Spills on a shaker's hot plate must not reach the heater under it. Please design the seal between the plate's rim and the plastic frame round it. Positions are from the plate's middle.

- Plate: 118 x 77 mm, corners R4, up to 95 °C. Its underside stands 2.0 mm above the frame's ledge.
- Frame: a pocket of 118.7 x 77.7 mm. The ledge at its bottom surrounds an opening of 110 x 69 mm, corners R3.
- Four round stems, 5 mm across, pass through seal and ledge at (±37, ±38.5) mm. In notches in the plate's edge they widen to necks 7 mm across, flattened on the inner side. The necks' undersides are level with the plate's and press on the seal round the stems. The pocket bulges round each to 8.2 mm across. Spills must not run down them.

The stems' heads stop the plate from rising. The seal must press it up to them, helped by a soft pad under the heater, and alone hold the frame down while the platform shakes at 3,000 rpm. It should pass little heat, and it meets water, alcohol and dilute bleach. One per product, 1,000 a year.

The seal has to spring, insulate and stand 95 °C at once, which suits closed-cell silicone foam; its cells do not soak up a spill.

- The sheet is 3 mm thick and is squeezed to 2 mm. That third of its height presses the plate up to the stems' heads and the frame down.
- The outline is 118.4 x 77.4 mm, slightly larger than the plate, so the whole rim is covered, yet it drops into the frame's pocket.
- The opening matches the ledge at 110 x 69 mm, which leaves a band 4.2 mm wide.
- At each stem the band has a round lobe, 8 mm across, so that the foam closes round the stem as well. The holes are 4.6 mm for 5 mm stems and grip them.
- Beside these holes only 1.7 mm of foam remains. A steel-rule die would crush or tear such narrow webs, so the gasket is cut by laser.

The part in CadQuery (millimetres):

```python
"""Plate gasket."""

import cadquery as cq

PLATE_L = 118
PLATE_W = 77
PLATE_R = 4
LEDGE = 4
TABS = [(i * 37, j * PLATE_W / 2) for i in (-1, 1) for j in (-1, 1)]
TAB_STEM_D = 5
GASKET_T, GASKET_LOBE_D = 3, 8  # squeezed to 2


def rounds(points, d, z0, z1):
    return cq.Workplane("XY", origin=(0, 0, z0)).pushPoints(points).circle(d / 2).extrude(z1 - z0)


def pad(length, width, z0, z1, r):
    """A pad or pocket drawn at z0 and extruded to z1."""
    return (
        cq.Workplane("XY", origin=(0, 0, z0))
        .rect(length, width)
        .extrude(z1 - z0)
        .edges("|Z")
        .fillet(r)
    )


gasket = (
    pad(PLATE_L + 0.4, PLATE_W + 0.4, 0, GASKET_T, PLATE_R + 0.2)
    .union(rounds(TABS, GASKET_LOBE_D, 0, GASKET_T))
    .cut(pad(PLATE_L - 2 * LEDGE, PLATE_W - 2 * LEDGE, 0, GASKET_T, 3))
    .cut(rounds(TABS, TAB_STEM_D - 0.4, 0, GASKET_T))
)

result = gasket
```
